- Forms the sides of a hydraulic oil tank for 55 L.
- Datum: the centre of the tank's base plate, which is 426 × 442 mm.
- A flange ring for the lid sits 385 mm above the base. It is 422 × 402 mm outside, with a mouth of 356 × 336 mm.
- The walls join base and ring, and must be oil-tight for good.
- Load: the oil's own head, 3.3 kPa at the bottom, and sloshing as the vehicle brakes.
- The inside must be easy to clean, with few corners that hold dirt.
- Walls for 12 tanks a year.

Four flat sides would need four upright seams, and each seam can leak. Bending one sheet right round leaves one seam, but a closed box is awkward to take off a press brake. Two equal L-shaped walls need a single bend each and two seams in all.

The legs measure 407 and 390 mm outside. The long one is 3 mm short of the tank's full 410 mm, so that its edge butts against the inside of the other wall, and the same piece turned by half a turn closes the box. Inside are 404 × 384 × 385 mm, or 60 L, which leaves air over the 55 L.

The sheet is 3 mm S235, which welds easily. Even with the full 3.3 kPa over a whole side and edges free to turn, it bulges by only about 0.6 mm. The bend has a 4 mm inner radius, which wipes clean.

The part in FreeCAD (millimetres):

```python
"""Tank wall."""

import math

import FreeCAD as App
import Part
from FreeCAD import Vector

TANK = (410, 390, 385)
TANK_T = 3
TANK_BEND_R = 4

x0 = TANK_T - TANK[0] / 2
x1 = TANK[0] / 2
y0 = -TANK[1] / 2
y1 = TANK[1] / 2

# The bend's inner and outer arcs share one centre
outer_r = TANK_BEND_R + TANK_T
cx = x1 - outer_r
cy = y0 + outer_r


def bend_arc(radius):
    """The quarter arc of the bend, from the front wall to the side wall."""
    d = radius * math.sqrt(0.5)
    return Part.Arc(
        Vector(cx, cy - radius, 0),
        Vector(cx + d, cy - d, 0),
        Vector(cx + radius, cy, 0),
    ).toShape()


section = Part.Wire([
    Part.makeLine(Vector(x0, y0, 0), Vector(cx, y0, 0)),
    bend_arc(outer_r),
    Part.makeLine(Vector(x1, cy, 0), Vector(x1, y1, 0)),
    Part.makeLine(Vector(x1, y1, 0), Vector(x1 - TANK_T, y1, 0)),
    Part.makeLine(Vector(x1 - TANK_T, y1, 0), Vector(x1 - TANK_T, cy, 0)),
    bend_arc(TANK_BEND_R),
    Part.makeLine(Vector(cx, y0 + TANK_T, 0), Vector(x0, y0 + TANK_T, 0)),
    Part.makeLine(Vector(x0, y0 + TANK_T, 0), Vector(x0, y0, 0)),
])

wall = Part.Face(section).extrude(Vector(0, 0, TANK[2]))

result = wall
Part.show(result)
```
